This is the start and stop button of a household window-cleaning robot, pressed with about 5 N by a wet finger. It slides in a round hole, 17.8 mm across at the outside, in the face panel; with Z = 0 on the panel's inner seat and the hole's axis as datum, the panel's surface is about 3 mm up at the axis and rises 6 degrees toward +X, a window's flange begins about 10 mm out on that side, and a 1.4 mm peg hangs from the panel at X = -9.8. Below it a 6 mm square switch has its 3 mm plunger at Z = -0.2 when lightly preloaded and its case at Z = -1.2; the switch makes after 0.8 mm more and must not be pushed beyond 1.4 mm, and we need 100,000 buttons a year.

The button has to work the switch and then stop before it harms it. I mould it in ABS as a cap with walls of about 1.6 mm, 17.3 mm across near the top, which leaves about 0.25 mm a side in the hole.

Its top slopes by 6 degrees with the panel and stands 0.8 mm proud, so a finger finds it. A power symbol is sunk 0.4 mm. Because of the slope it must not turn, so a notch in the flange takes the panel's peg.

The flange is 1 mm thick and 19.6 mm across and keeps the button in. I cut it straight at 8.9 mm on the window's side to clear that flange.

Underneath, a 2.5 mm pip reaches Z = -0.2 and meets the plunger. A cross of ribs ends at Z = +0.1, so it lands on the switch's case after 1.3 mm and carries any harder push.

CAD program (CadQuery, mm):

```python
"""Button. About its own axis, its flange's top on z = 0."""

import math
import cadquery as cq

PILL_X = -65
PILL_Z = 75.4
PILL_TILT = 6
BUTTON_X, BUTTON_D, BUTTON_PROUD = -74, 17.4, 0.8
SYMBOL_R, SYMBOL_W, SYMBOL_DEPTH = 4, 0.8, 0.4
THIN = 1.6
DRAFT = 1
COLLAR_Z, FLANGE_T, FLANGE_W = 71.5, 1, 1.1  # seat and flanges of window and button
BUTTON_PIP = (2.5, 0.3)
KEYBOARD_Z = 65.3
KEYBOARD_T = 1.2
SWITCH = (6, 3.8, 4.8, 3, 8)  # width, body height, height as fitted, button, span


def post(d, root, tip, draft=DRAFT):
    """A drafted round, d across at its tip; subtracted, a cored hole with its mouth at root."""
    high = abs(tip - root)
    cone = cq.Solid.makeCone(
        d / 2 + high * math.tan(math.radians(draft)), d / 2, high,
        cq.Vector(0, 0, root), cq.Vector(0, 0, tip - root),
    )
    return cq.Workplane(obj=cone)


def rib(a, b, thick, root, tip, draft=DRAFT):
    """A drafted rib from a to b, that thick at its root."""
    a, b = cq.Vector(*a, root), cq.Vector(*b, root)
    foot = cq.Plane((a + b) * 0.5, b - a, cq.Vector(0, 0, tip - root))
    return cq.Workplane(foot).rect((b - a).Length, thick).extrude(abs(tip - root), taper=draft)


def polar(r, degrees):
    return r * math.cos(math.radians(degrees)), r * math.sin(math.radians(degrees))


def pill_plane(above=0.0):
    """The floor of the recess round window and button, or a plane above it."""
    c, s = polar(1, PILL_TILT)
    return cq.Plane((PILL_X - above * s, 0, PILL_Z + above * c), (c, 0, s), (-s, 0, c))


def button_top():
    """The button's slanted face, in its own frame."""
    top = pill_plane(BUTTON_PROUD)
    z = top.origin.z - COLLAR_Z + (BUTTON_X - top.origin.x) * math.tan(math.radians(PILL_TILT))
    return cq.Plane((0, 0, z), top.xDir, top.zDir)


top, board = button_top(), KEYBOARD_Z + KEYBOARD_T - COLLAR_Z

room = post(BUTTON_D - 2 * THIN, -FLANGE_T, 6, draft=0.6).cut(
    cq.Workplane(top).workplane(offset=-THIN).rect(40, 40).extrude(10)
)

button = (
    post(BUTTON_D - 0.1, 0, 6, draft=0.6)
    .cut(cq.Workplane(top).rect(40, 40).extrude(10))
    .faces(">Z").edges().fillet(0.4)
)

outer, inner = SYMBOL_R + SYMBOL_W / 2, SYMBOL_R - SYMBOL_W / 2
arc = (
    cq.Workplane(top)
    .moveTo(*polar(outer, 35))
    .threePointArc(polar(outer, 180), polar(outer, 325))
    .tangentArcPoint(polar(inner, 325), relative=False)
    .threePointArc(polar(inner, 180), polar(inner, 35))
    .tangentArcPoint(polar(outer, 35), relative=False)
    .close()
)
bar = cq.Workplane(top).center(SYMBOL_R * 0.7, 0).slot2D(SYMBOL_R * 1.15, SYMBOL_W)
for outline in (arc, bar):
    button = button.cut(
        cq.Workplane(obj=cq.Solid.extrudeLinear(outline.val(), [], cq.Vector(0, 0, -SYMBOL_DEPTH)))
    )

flange = (
    cq.Workplane("XY")
    .circle(BUTTON_D / 2 + FLANGE_W)
    .extrude(-FLANGE_T)
    .cut(cq.Workplane("XY").center(BUTTON_D / 2 + 0.2 + 2, 0).rect(4, BUTTON_D).extrude(-FLANGE_T))
    .cut(cq.Workplane("XY").center(-BUTTON_D / 2 - FLANGE_W, 0).circle(0.9).extrude(-FLANGE_T))
)
button = button.union(flange).cut(room)

for x, y in ((2.6, 0), (0, 2.6)):
    button = button.union(
        rib((-x, -y), (x, y), 1.2, top.origin.z - THIN + 0.5, board + SWITCH[2] + BUTTON_PIP[1])
    )
button = button.union(
    post(BUTTON_PIP[0], top.origin.z - THIN + 0.5, board + SWITCH[2], draft=0.6)
)  # this pip works the switch, before the cross stops on its case

result = button
```
